- Centres the spinning bell of a drone motor in two ball bearings, and holds it down against the propeller's pull.
- Heights run up from the lower bearing's lower face.
- Bearings 8 × 16 × 5 mm at 0 to 5 and 19 to 24. A wave washer above the upper one preloads them with 15 N.
- Bell: bore 8.5 mm from 24.5 to 36, to be held firmly.
- Propeller hub: bore 10 mm from 36 to 39, to be centred. It is screwed to the bell, so drive torque bypasses the shaft.
- An M4 × 8 screw with a 0.8 mm washer closes the lower end.
- Pull: 41 N upward, at 4,500 rpm.
- The motor is open to drizzle. Mass counts.

Every working surface is round and shares one axis, so the shaft is turned. Stainless 303 cuts freely and, once passivated, withstands drizzle without plating that would change the fits.

Three diameters rise in steps, so bell and bearings go on from below. The journal is 7.98 mm: the bearings slide on, and a weak retaining compound sets while the washer preloads them. The bell's seat is 8.53 mm, a 0.03 mm press fit. The head is 9.96 mm and enters the hub's bore.

The step under the head lies on the bell. The 41 N pull passes through it into the shaft, and from the end screw's washer into the lower bearing, so the press fit need not hold it.

A 5 mm bore, 22 mm deep from the top, saves about 3 g. It leaves a 1.5 mm wall at the journal and 6 mm of solid metal above the M4 thread's hole.

The model, in FreeCAD:

```python
"""Motor shaft."""

import FreeCAD as App
import Part
from FreeCAD import Vector

LEAD_IN = 0.3
BASE_H = 24
ROTOR_BEARING = (8, 16, 5)  # 688
BELL_H = 36
SHAFT_SEAT, SHAFT_PRESS, SHAFT_THREAD, SPIGOT_D = 8.5, 0.03, 11, 10
SHAFT_HOLLOW = (5, 22)
HUB_T = 3


def motor_shaft_profile():
    """The bearings slide on, and a weak retaining compound sets while the wave washer preloads them."""
    journal, seat, head, top, c = (ROTOR_BEARING[0] - 0.02) / 2, (SHAFT_SEAT + SHAFT_PRESS) / 2, (SPIGOT_D - 0.04) / 2, BELL_H + HUB_T, LEAD_IN
    return [(0, 0), (journal - c, 0), (journal, c), (journal, BASE_H + 1), (seat, BASE_H + 2), (seat, BELL_H), (head, BELL_H), (head, top - c), (head - c, top), (0, top)]


points = [Vector(x, 0, z) for x, z in motor_shaft_profile()]
profile = Part.Face(Part.makePolygon(points + points[:1]))
shaft = profile.revolve(Vector(0, 0, 0), Vector(0, 0, 1), 360)

shaft = shaft.cut(Part.makeCylinder(4 / 2, SHAFT_THREAD))
d, depth = SHAFT_HOLLOW
shaft = shaft.cut(Part.makeCylinder(d / 2, depth, Vector(0, 0, BELL_H + HUB_T - depth)))

result = shaft
Part.show(result)
```
